Two drone batteries, 2.5 kg and 200 x 91 mm each, lie side by side over a 168 mm round service hatch in an aluminium deck. Design the removable cover that closes the hatch, carries them and leads their heat into the deck. From the hatch's centre, with x along the packs, the packs are centred at y = ±48 mm on 1 mm heat pads, and M3 threads wait under the deck at x = ±100, y = 0. Keep clear of strap slots at |x| = 99 to 103, |y| = 38 to 62, of six 38 mm openings, centred at x = ±128, y = 0 and at x = ±64, y = ±110.9, and of battery stops from |y| = 94.5. It stays dry; 120 are needed a year.

The cover has to conduct heat and lie flat, so it is laser-cut 6061 plate. The packs are longer than the hatch is wide and rest on its rim at both ends, so 2 mm is enough.

The outline is a long hexagon. It reaches about x = ±108 on the centreline, to take the screws and stop short of the openings, and narrows to ±82 at y = ±91.5. That taper passes the strap slots with about 2 mm to spare while leaving metal under most of each pack. Corners are rounded to 8 mm.

The two 3.4 mm holes are countersunk, so the heads sit flush and leave the heat pads flat.

The model, in build123d:

```python
"""Battery tray. Covers the deck's hatch, through which boards, fuses and plugs are changed, and leads the packs' heat into the frame and out along the arms."""

from build123d import *

SIDES = (1, -1)
CLEAR = {3: 3.4, 4: 4.5, 5: 5.5, 6: 6.1}
CSK = 2.24  # ISO 10642 head, in screw diameters
TRAY_SCREW_R = 100
TRAY_T, TRAY_TIP, TRAY_CORNER, TRAY_ROUND = 2, 108, (82, 91.5), 8
TRAY_SCREWS = [(s * TRAY_SCREW_R, 0) for s in SIDES]


def tray_outline():
    with BuildSketch() as outline:
        x, y = TRAY_CORNER
        Polygon((TRAY_TIP, 0), (x, y), (-x, y), (-TRAY_TIP, 0), (-x, -y), (x, -y), align=None)
        fillet(outline.vertices(), TRAY_ROUND)
    return outline.sketch


with BuildPart() as tray:
    extrude(tray_outline(), amount=TRAY_T)
    with Locations(*[(*p, TRAY_T) for p in TRAY_SCREWS]):
        CounterSinkHole(CLEAR[3] / 2, CSK * 3 / 2, counter_sink_angle=90)

result = tray.part
```
